Some outer panels of a machine have one or more large rounded corners. The panel's folded edges cannot follow the curve, and this part closes the open edge there.

- Panel: 2 mm sheet steel, corner radius 100 on the outline.
- The folded edges stand 30 above the sheet's back, with their outer faces on the outline. They stop 109 from the point where the straight edges would meet.
- The part stands on the sheet's back, flush with the outline, and is joined to it for good before coating.
- It must look like a continuation of the folded edges.
- No load but handling.
- Forty a year.

A pressed corner would need a die, which forty a year cannot pay for. A separate strip of 2 mm DC01, laser-cut and rolled, gives the same look and welds readily to a panel of mild steel sheet.

The strip is 30 wide, so its free edge lines up with the folded edges. Its outer radius is 100, flush with the panel's outline, over exactly a quarter turn.

Each end runs on straight for 6 mm. These short flats line the strip up with the panel's straight sides while it is tacked. They end 106 from the corner point, which leaves 3 mm to each folded edge: room for the bend's relief and for small errors in rolling.

It has no holes and is symmetrical, so one piece fits left, right, upper and lower corners.

CAD program (CadQuery, mm):

```python
"""Corner strip, drawn on its side: x is the height over the sheet's back, and the panel's straight edges would meet at y = 100, z = 0."""

import cadquery as cq

SKIN = 2
PANEL_FLANGE = 32
PANEL_R = 100
CORNER_STRIP_LEG = 6

heights = (0, PANEL_FLANGE - SKIN)
lead = CORNER_STRIP_LEG
radius = PANEL_R
tail = CORNER_STRIP_LEG

corner = (
    cq.Workplane("YZ", origin=(heights[0], 0, 0))
    .moveTo(-lead, 0)
    .hLine(lead)
    .tangentArcPoint((radius, radius))
    .vLine(tail)
    .hLine(-SKIN)
    .vLine(-tail)
    .tangentArcPoint((SKIN - radius, SKIN - radius))
    .hLine(-lead)
    .close()
    .extrude(heights[1] - heights[0])
)

result = corner
```
